- Job: stiffen the corner where a screed's support leg meets the end of the chassis beam.
- Datum: the corner between the beam's flat underside and the leg housing's inner face, in the middle plane of both.
- The beam is 120 mm wide and 200 mm deep, and runs inward from the datum. The housing is 150 mm square and runs down.
- A collar round the housing begins 235 mm below the datum; stay above it.
- Load: up to 61 kN upward on the leg, 75 mm outside the beam's end, together with 4.5 kN sideways at the foot, 685 mm below the datum.
- Outdoors, splashed with concrete and hosed down.
- 240 a year.

The two loads bend the corner with 61 x 0.075 + 4.5 x 0.685 = 7.7 kN m. The beam's end weld alone is 200 mm deep, so I carry the joint further down the housing.

The gusset is a flat piece of 10 mm S355, laser cut with a 55 mm hole, 110 mm along the beam and 175 mm down the housing. That ends 60 mm above the collar and leaves room for the weld. About the beam's top the loads turn the leg with 61 x 0.075 + 4.5 x 0.885 = 8.6 kN m. From there to the gusset's middle is 288 mm, so it takes about 30 kN. At the beam it bends over its 110 mm width: 30 kN x 88 mm / 20,170 mm³ = 131 MPa. The free lower corner has a 45 mm radius. Two straight edges take plain fillet welds, and no bending is needed. The gusset is tacked in before the beam's end is welded, and that weld stops at its two faces, because its square corner can't seat on a bead.

The part in CadQuery (millimetres):

```python
"""Leg gusset."""

import cadquery as cq

GUSSET_W, GUSSET_H, GUSSET_T, GUSSET_EYE = 110, 175, 10, 55

result = (
    cq.Workplane("YZ")
    .moveTo(0, 0)
    .lineTo(GUSSET_W, 0)
    .lineTo(GUSSET_W, -GUSSET_H)
    .lineTo(0, -GUSSET_H)
    .close()
    .extrude(GUSSET_T / 2, both=True)
    .edges("|X and >Y and <Z")
    .fillet(45)
    .cut(
        cq.Workplane("YZ")
        .center(GUSSET_W / 2, -100)
        .circle(GUSSET_EYE / 2)
        .extrude(GUSSET_T, both=True)
    )
)
```
